Seven contacts carry 5 V, battery, data and shield through a motor's encoder connector. At 100,000 motors, that is 700,000 a year.

- Housing: glass-filled plastic, moulded round the pins; its floor is 2.8 mm thick
- Above the floor, each pin enters a plug socket for 0.8 mm round pins and must stand 4.5 mm high
- Below the floor, a wire is soldered to it; 2 mm must stand out
- Neighbouring pins are 2.1 mm apart, centre to centre
- Current: 0.15 A at most, but the battery line carries only microamperes, so the surface must not tarnish
- Pushing and pulling the plug must never loosen a pin

At this number the pin should waste no metal and need no turning. It is cut from 0.8 mm brass wire, its final diameter, and a collar is upset in one blow. C260 heads and solders well. A thin gold plating over 2 µm of nickel keeps the contact clean at microampere currents. Without the nickel, zinc and copper from the brass would creep through the gold and tarnish it.

The pin is 9.3 mm long: 4.5 mm up, 2.8 mm in the floor and 2 mm down. The collar is 1.2 mm across and 0.4 mm wide, with a 45° cone on each side. It sits in the middle of the floor with 1 mm of plastic above and below, so it locks the pin against both push and pull. Between two collars 0.9 mm of plastic remains.

The upper tip tapers by 0.15 mm over its last 0.3 mm, to find the plug's socket. The solder end is left square.

CAD program (CadQuery, mm):

```python
"""Encoder pin."""

import cadquery as cq

PIN_D = 0.8
PIN_COLLAR = (1.2, 0.4)
PIN_UP = 5.9
PIN_DOWN = 3.4


def pin_outline():
    """z = 0 is the middle of the collar, which is moulded in."""
    tip, collar, half = PIN_D / 2, PIN_COLLAR[0] / 2, PIN_COLLAR[1] / 2
    return [(0, -PIN_DOWN), (tip, -PIN_DOWN), (tip, -2 * half), (collar, -half), (collar, half), (tip, 2 * half), (tip, PIN_UP - 0.3), (tip - 0.15, PIN_UP), (0, PIN_UP)]


pin = (
    cq.Workplane("XZ")
    .polyline(pin_outline())
    .close()
    .revolve(360, (0, 0, 0), (0, 1, 0))
)

result = pin
```
